An air damper in an extraction branch is turned through 90° by hand, and its 4 mm steel arm needs a grip. From the spindle's centre, the arm has two M5 clearance holes at 32 and 60 mm, both 8 mm to one side of the centreline; the grip goes on the arm's pipe side, where a round boss of 12 mm radius surrounds the spindle and 22 mm is free behind the arm. A hand may pull with 50 N at the outer end, sometimes with a solvent-wet glove. Four a year.

A grip should be thick enough to hold, free of sharp corners and indifferent to solvent. Acetal sheet of 15 mm gives all three; the outline is cut with 10 mm corner radii and the edges are tumbled.

The grip is 112 × 38 mm and reaches from 14 to 126 mm from the spindle. Its inner end passes the boss with 2 mm to spare through the whole turn, and its thickness leaves 7 mm of the free space behind the arm.

Two M5 threads go right through, so screws from the arm's side need no nuts. A 50 N pull at the end acts 80 mm from the middle of the pair: 4 N m over their 28 mm spacing is 143 N. With its share of the pull, the worse screw takes 168 N, about 3 N/mm² on 12 mm of thread.

The part in FreeCAD (millimetres):

```python
"""Damper lever."""

import FreeCAD as App
import Part
from FreeCAD import Vector

DOWN = Vector(0, 0, -1)


class LEVER:
    length = 112
    w = 38
    t = 15
    at = (-70, 8)
    screws = (-60, -32)


def rod(d, at, along, length):
    return Part.makeCylinder(d / 2, length, at, along)


corner = Vector(LEVER.at[0] - LEVER.length / 2, LEVER.at[1] - LEVER.w / 2, 0)
part = Part.makeBox(LEVER.length, LEVER.w, LEVER.t, corner)
upright = [e for e in part.Edges if e.BoundBox.ZLength > LEVER.t / 2]
part = part.makeFillet(10, upright)

for x in LEVER.screws:
    part = part.cut(rod(5, Vector(x, LEVER.at[1], LEVER.t), DOWN, LEVER.t))

result = part
Part.show(result)
```
